An avalanche photodiode and its amplifier in a fibre tester measure very weak signals a few centimetres from pulsed laser drivers, and need an electrical screen on their circuit board. From the end of the diode's fibre boot, the diode and its holder take up 24 mm of length, 7 of width and 7 of height; the amplifier's parts lie in the next 14 mm and are low, but 14 mm wide. A 0.9 mm fibre leaves the boot 3.5 above the board. A plastic tray lies 9.4 above the board. The screen must connect to the board's earth all round. Quantity: 5,000 a year.

The screen has to solder to the board, so I choose nickel silver, which takes solder without plating. A cross is blanked from 0.3 mm strip and its four flanges are folded down, which is cheaper than drawing a cup.

The can is 16 x 42 x 8 mm outside. Inside, that leaves 0.7 mm over the diode's holder, and 1.4 mm remains to the tray above. The inside width of 15.4 mm takes the amplifier's parts.

The bends have an inside radius of 0.3 mm, equal to the sheet. The flanges stop 1 mm short of the outer corners, so neighbouring bends do not tear into each other; the small open corners are the price. A notch 3 wide and 5 high in one end lets the fibre out straight, and the can can be lowered over it after the diode is soldered.

CAD program (CadQuery, mm):

```python
"""Shield can. Four folded flanges round the photodiode and its amplifier; the fibre leaves by a notch

The origin is the can's middle, on the board; the diode's boot ends at y = 19, and its fibre leaves towards +Y.
"""

import cadquery as cq

CAN = (16, 42, 8)
CAN_T = 0.3
CAN_BEND = 0.3
CAN_RELIEF = 0.4
CAN_NOTCH = (3, 5)


def channel(span, length):
    """A sheet with both its sides along Y folded down to z = 0."""
    outer, inner = (
        cq.Workplane("XY")
        .box(span - 2 * inset, length, high - inset, centered=(True, True, False))
        .edges("|Y and >Z")
        .fillet(CAN_BEND + CAN_T - inset)
        for inset in (0, CAN_T)
    )
    return outer.cut(inner)


w, h, high = CAN
corner = CAN_BEND + CAN_T + CAN_RELIEF

can = channel(w, h - 2 * corner).union(
    channel(h, w - 2 * corner).rotate((0, 0, 0), (0, 0, 1), 90)
)
notch = (
    cq.Workplane("XY")
    .center(0, h / 2)
    .rect(CAN_NOTCH[0], 2)
    .extrude(CAN_NOTCH[1])
)

result = can.cut(notch)
```
